Grippers bolt to the last face of a robot arm and are changed often. This part provides that face and closes the housing behind it. Heights are from the housing's end face, toward the tool.

- Tool side, at height 16: ISO 9409-1-50-4-M6, with a 63 h8 boss, a 31.5 H7 recess, four M6 threads on a 50 mm circle and a 6 H7 dowel hole between two of them
- Housing: 80 mm outside, bore 66 mm; six M3 threads on a 73 mm circle, 7.5 mm deep, one of them in line with the tool's dowel hole
- A 3 mm dowel stands 5 mm out of the housing on the same circle, 30° counterclockwise from that thread, seen from the tool
- A socket inside the housing leaves 5 mm of depth below its end face
- Load 12 kg, centred 100 mm beyond the tool face; peak moment 70 N m
- IP54, also with no tool fitted
- Yearly need: 600

Repeated tool changes wear threads and pilots, so I take 7075-T6, hard anodised 30 µm with the fits masked. The plate is turned, and its holes are milled.

A moment of 70 N m pulls the worst M6 with 70 / 0.05 = 1.4 kN. Over 8 mm of thread that is 1,400 / (π × 6 × 8) = 9 MPa in shear. The threads are blind, with more than 9 mm of metal below them, so an empty face stays sealed.

Toward the housing a 65.96 mm pilot centres the plate. It is 4.5 mm long and stays clear of the socket. A groove in it holds a 1 mm O-ring, squeezed by a quarter.

The rim is 82 mm across and 9.5 mm thick. Six M3 × 12 screws sit in counterbores 3.5 mm deep, outside the boss, and have 6 mm of thread in the housing. The worst carries 4 × 70 / (6 × 0.073) = 640 N. A reamed 3 mm hole takes the dowel.

The model, in build123d:

```python
"""Tool plate. Z runs toward the tool; the housing's end face lies at z = 37."""

import math
from collections import namedtuple
from functools import cache
from types import SimpleNamespace
from build123d import *

TOOL_REACH = 108  # from the axis of the last joint but one to the tool face
BAND = 1.5  # thickness of a seam band
PLAY = 0.04  # off the diameter of the plate's pilot
SLIP = 0.1  # play of a seat that only guides
BOND = 0.1  # play on the diameter of a glued seat
LEAD = 0.5  # lead-in chamfer
BOARD = 1.6
BRACKET = 1.52
SPACER = 2.5
Thread = namedtuple("Thread", "pitch clear head key")
METRIC = {2: Thread(0.4, 2.4, 3.8, 1.5), 2.5: Thread(0.45, 2.9, 4.5, 2), 3: Thread(0.5, 3.4, 5.5, 2.5), 4: Thread(0.7, 4.5, 7, 3),
          5: Thread(0.8, 5.5, 8.5, 4), 6: Thread(1, 6.6, 10, 5), 8: Thread(1.25, 9, 13, 6)}
Screws = namedtuple("Screws", "d length count circle")
Dowels = namedtuple("Dowels", "d length angles")
Bearing = namedtuple("Bearing", "code bore outside width")


class Joint(SimpleNamespace):
    """One size of joint. The plate uses only its crossing, the distance from its output face to the axis before."""

    __hash__ = object.__hash__

    def __init__(j, **sizes):
        super().__init__(**sizes)
        j.bore = j.barrel - 2 * j.wall
        j.collar = j.branch - 2 * BAND
        j.passage = j.spigot - 6
        j.seat, j.seat_z = j.main.outside + SLIP, j.main.width + j.carrier_flange
        j.stator_seat = j.stator + BOND
        j.land_z = j.seat_z + j.land
        j.body = j.throat - 0.5
        j.saddle = j.body + SLIP
        j.pilot = j.tube_bearing.bore + 2
        j.tube = j.tube_bearing.bore - 1
        j.boss_z = j.main.width + j.boss_height
        j.clamp_z = j.boss_z + j.tube_collar
        j.spline_z = j.gear_z - j.spline_width
        j.spline_screw_z = j.gear_z + j.spline_grip - j.spline_screws.length
        j.wave_z, j.head_z = j.spline_z + 2, j.gear_z - 1
        j.tube_bearing_z = j.head_z + 1.5
        j.seal_z, j.front_z = j.gear_z + 0.5, j.gear_z + 5.5
        j.web_z = j.front_z + j.front.width
        j.floor_z = j.web_z + 2
        j.stack_z = j.floor_z - j.turn_recess + 0.5 + j.end_turn
        j.plate_z = j.stack_z + j.stack + j.end_turn + 0.5
        j.brake_z = j.plate_z + 6
        j.hub_z, j.hub_length = j.brake_z + 0.5, 7
        j.hub_seat, j.ring_seat, j.shaft_bore = j.rear.bore - 1, j.rear.bore - 2, j.rear.bore - 5
        j.ring_z = j.hub_z + j.hub_length
        j.reader_z = j.brake_z + j.brake_height + 6
        j.bracket_z = j.reader_z + 3
        j.board_z = j.bracket_z + BRACKET + SPACER
        j.pillar_top = j.board_z + BOARD + j.pillar
        j.board = j.body + 1
        j.wire_x, j.edge_x = (j.body + j.bore) / 4, j.board / 2 + 1.6 * j.wire


SMALL = Joint(
    name="Wrist", barrel=86, branch=83, wall=4, crossing=55, reach=56, length=119, rim=82, slant=26, crown=76, crown_edge=9,
    collar_length=8, spigot=72, spigot_length=10, seam_screws=Screws(3, 10, 16, 4.5), seam_pin=3,
    main=Bearing("", 58, 78, 12), main_screws=Screws(3, 20, 8, 70), carrier_flange=4, land=8, throat=63, dowel=3, o_ring=(62, 1),
    saddle_x=14, saddle_top=56, flange_web=5, flange_recess=51, flange_screws=Screws(4, 16, 8, 42),
    gear=17, ratio=100, spline=60, spline_width=9, gear_z=36, spline_screws=Screws(3, 20, 12, 54), spline_grip=5.5,
    cup=43.5, boss=33, boss_height=3, tube_collar=6, cup_screws=Screws(4, 16, 8, 26), wave_screws=Screws(2, 8, 4, 25.5),
    cable_bore=11, tube_bearing=Bearing("6702", 15, 21, 4), front=Bearing("6706", 30, 37, 4), seal=37, rib=35, rear=Bearing("6704", 20, 27, 4),
    stator=50, stator_bore=31, stack=16, end_turn=4, turn_recess=0, rotor_seat=23, plate_screw=3, plate_screw_length=12, pillar_circle=56, pillar=7, bracket_arm=8,
    brake=48, brake_height=14, brake_screws=Screws(2.5, 14, 3, 42), hub=27, hub_flats=23, ring_screws=Screws(2, 12, 2, 23), wire=2.1, bore_wire=2.1, phase=1.6,
    watts=170, motor_torque=0.55, kt=0.12, ohms=1.0, brake_torque=0.7, brake_watts=5, rated=38, peak=70, speed=180,
    grams=dict(outer=167, inner=195, spline=80, cup=30, wave=40, stator=130, rotor=40, brake=115, disc=10))
TOOL_FACE = TOOL_REACH - SMALL.crossing  # from the last joint's output face, where z = 0
TOOL_ROOM = 66
TOOL_RIM = 82
TOOL_PLATE = 16
ISO_BOSS, ISO_BOSS_HEIGHT, ISO_RECESS, ISO_DEPTH, ISO_DOWEL, ISO_SCREWS = 63, 6.5, 31.5, 6.2, 6, Screws(6, 8, 4, 50)
TOOL_SCREWS, TOOL_SUNK, TOOL_DOWEL = Screws(3, 12, 6, 73), 3.5, Dowels(3, 10, (30,))
TOOL_O_RING, TOOL_GROOVE = (64.5, 1), 1.5  # on the plate's pilot


def chamfered(*corners):
    """The (diameter, z) points of a half section; a third number chamfers that corner."""
    points = []
    for before, here, after in zip(corners[-1:] + corners[:-1], corners, corners[1:] + corners[:1]):
        if len(here) == 2:
            points.append(here)
            continue
        for d, z, *_ in (before, after):
            share = here[2] / math.hypot((d - here[0]) / 2, z - here[1])
            points.append((here[0] + (d - here[0]) * share, here[1] + (z - here[1]) * share))
    return points


def half_section(points):
    return Face(Wire.make_polygon([(d / 2, 0, z) for d, z in points]))


def spaced(count, start=0):
    return [start + 360 * k / count for k in range(count)]


def on_circle(circle, angles, z, facing=1):
    """Mouths of holes in a face at z that looks along +Z (facing 1) or -Z (-1)."""
    return [Rot(0, 0, a) * Pos(circle / 2, 0, z) * Rot(0 if facing > 0 else 180, 0, 0) for a in angles]


def bolt_circle(screws, z, facing=1):
    return on_circle(screws.circle, spaced(screws.count, 180 / screws.count), z, facing)


class Holes(SimpleNamespace):
    """Like holes: "plain", "reamed" or "tapped", blind or through, with a counterbore (d, depth) or a countersink."""

    def __init__(self, kind, d, depth, mouths, through=True, counterbore=None, countersink=None, pitch=None, bottoming=False):
        pitch = pitch or (METRIC[d].pitch if kind == "tapped" else 0)
        drill = round({"plain": d, "reamed": round(d, 1) - 0.2, "tapped": d - pitch}[kind] + 0.001, 2 if d < 3 else 1)
        drilled = depth if through or bottoming or kind == "plain" else depth + max(2 * pitch, 1)
        super().__init__(kind=kind, d=d, depth=depth, mouths=mouths, through=through, counterbore=counterbore, countersink=countersink,
                         pitch=pitch, drill=drill, drilled=drilled, point=118 if bottoming else 140)

    def cutters(self):
        top, point = self.countersink or (self.counterbore or [self.d])[0], self.drill / 2 / math.tan(math.radians(self.point / 2))
        points = [(0, 1), (top, 1)]
        if self.counterbore:
            points += [(top, -self.counterbore[1]), (self.d, -self.counterbore[1])]
        if self.countersink:
            points = [(0, 1), (top + 0.2, 1), (top + 0.2, 0.1), (self.d, (self.d - top) / 2)]
        if self.through:
            points += [(self.d, -self.depth - 0.4), (0, -self.depth - 0.4)]
        else:
            points += [(self.d, -self.depth), (self.drill, -self.depth), (self.drill, -self.drilled), (0, -self.drilled - point)]
        tool = Solid.revolve(half_section(list(dict.fromkeys(points))), 360, Axis.Z)
        return [tool.moved(mouth) for mouth in self.mouths]

    def threads(self):
        return [{"male": False, "d": self.d, "pitch": self.pitch, "from": m.position, "to": (m * Pos(0, 0, -self.depth)).position} for m in self.mouths]


def cutters(holes):
    return [tool for like in holes for tool in like.cutters()]


@cache
def make_tube(bore, outside, length):
    with BuildPart() as tube:
        with BuildSketch():
            Circle(outside / 2)
            Circle(bore / 2, mode=Mode.SUBTRACT)
        extrude(amount=length)
    return tube.part


TOOL_JOINT = TOOL_FACE - TOOL_PLATE
TOOL_GROOVE_Z = TOOL_JOINT - 2.8


def tool_screw_mouths(z):
    return on_circle(TOOL_SCREWS.circle, spaced(TOOL_SCREWS.count), z)


def tool_dowel(z):
    return on_circle(TOOL_SCREWS.circle, TOOL_DOWEL.angles, z)


def tool_plate_outline():
    z, rim, pilot, boss = TOOL_JOINT, TOOL_FACE - ISO_BOSS_HEIGHT, TOOL_ROOM - PLAY, ISO_BOSS - 0.02
    return chamfered((0, z - 4.5), (pilot, z - 4.5, LEAD), (pilot, z), (TOOL_RIM, z, LEAD), (TOOL_RIM, rim, 1), (boss, rim), (boss, TOOL_FACE, 1),
                     (ISO_RECESS, TOOL_FACE, LEAD), (ISO_RECESS, TOOL_FACE - ISO_DEPTH), (0, TOOL_FACE - ISO_DEPTH))


def tool_plate_holes():
    rim = TOOL_FACE - ISO_BOSS_HEIGHT
    return [Holes("tapped", ISO_SCREWS.d, ISO_SCREWS.length, bolt_circle(ISO_SCREWS, TOOL_FACE), through=False),
            Holes("reamed", ISO_DOWEL, ISO_DEPTH, on_circle(ISO_SCREWS.circle, [0], TOOL_FACE), through=False),
            Holes("plain", METRIC[3].clear, rim - TOOL_JOINT, tool_screw_mouths(rim), counterbore=(6, TOOL_SUNK)),
            Holes("reamed", TOOL_DOWEL.d, rim - TOOL_JOINT, tool_dowel(rim))]


@cache
def make_tool_plate():
    with BuildPart() as plate:
        revolve(half_section(tool_plate_outline()), Axis.Z)
        with Locations((0, 0, TOOL_GROOVE_Z)):
            add(make_tube(TOOL_O_RING[0], TOOL_RIM, TOOL_GROOVE), mode=Mode.SUBTRACT)
        add(cutters(tool_plate_holes()), mode=Mode.SUBTRACT)
    return plate.part


result = make_tool_plate()
```
